A hose carrier travels 350 mm on a round slider and would twist about it; this arm reaches across to a fixed rod and keeps it upright. From the slider's axis, the carrier's underside lies 65 mm down, with two M8 threads straight below the axis, 24 mm apart along the travel. The rod runs parallel, 205 mm to the side and 99 mm down. A plastic sleeve bearing, 25 mm inside, 28 mm outside and 50 mm long, has to ride on it. The hoses can twist the carrier with 61 Nm, in dust and oil mist. We need 400 a year.

Stiffness and a true bore matter here, and the shape is a plain beam. I saw it from 6061 flat bar, 50 by 60 mm and 245 mm long, with two screw holes at one end and one bore at the other.

The 50 mm width gives the sleeve bearing its full length. The rod is √(205² + 99²) = 228 mm from the slider, so 61 Nm becomes 270 N, or 0.2 MPa on the bearing. That is little for plastic, so it should wear slowly.

The 60 mm height follows from the rod's position. Its centre lies 34 mm below the carrier, so the 28 mm bore keeps 20 mm of metal above it and 12 below. Bending stays under 3 MPa, even at the screw holes, and the arm hardly gives. Two 9 mm holes run right through the height, so the M8 screws come from below and clamp the bar flat against the carrier.

The part in CadQuery (millimetres):

```python
"""Guide bar. X runs along the travel and Z up; the slider's axis lies at y = -100, z = 252, and the carrier's underside at z = 187."""

import cadquery as cq

RETRACTOR = (-100, 252)
RAIL_BUSH = (25, 28, 50)
HOSE_HEAD_X = (-435, -310)
FOOT_W = 50
GUIDE_BAR, GUIDE_BAR_H, GUIDE_BAR_Y = (HOSE_HEAD_X[1] - FOOT_W / 2, 157), 60, (-115, 130)  # it runs on the rod and keeps the head upright
ROD_RAIL = (105, 153)
CLEAR = {3: 3.4, 4: 4.5, 5: 5.5, 6: 6.6, 8: 9, 10: 11, 12: 13.5, 16: 17.5, 24: 26}

bar = cq.Workplane("XY", origin=(GUIDE_BAR[0], GUIDE_BAR_Y[0], GUIDE_BAR[1])).box(
    FOOT_W, GUIDE_BAR_Y[1] - GUIDE_BAR_Y[0], GUIDE_BAR_H, centered=(True, False, True)
)

rod_hole = (
    cq.Workplane("YZ", origin=(HOSE_HEAD_X[0], *ROD_RAIL))
    .circle(RAIL_BUSH[1] / 2)
    .extrude(HOSE_HEAD_X[1] - HOSE_HEAD_X[0])
)

# Clearance holes
bolt_holes = (
    cq.Workplane("XY", origin=(GUIDE_BAR[0], RETRACTOR[0], GUIDE_BAR[1] - GUIDE_BAR_H / 2))
    .rarray(24, 1, 2, 1)
    .circle(CLEAR[8] / 2)
    .extrude(GUIDE_BAR_H)
)

result = bar.cut(rod_hole).cut(bolt_holes)
```
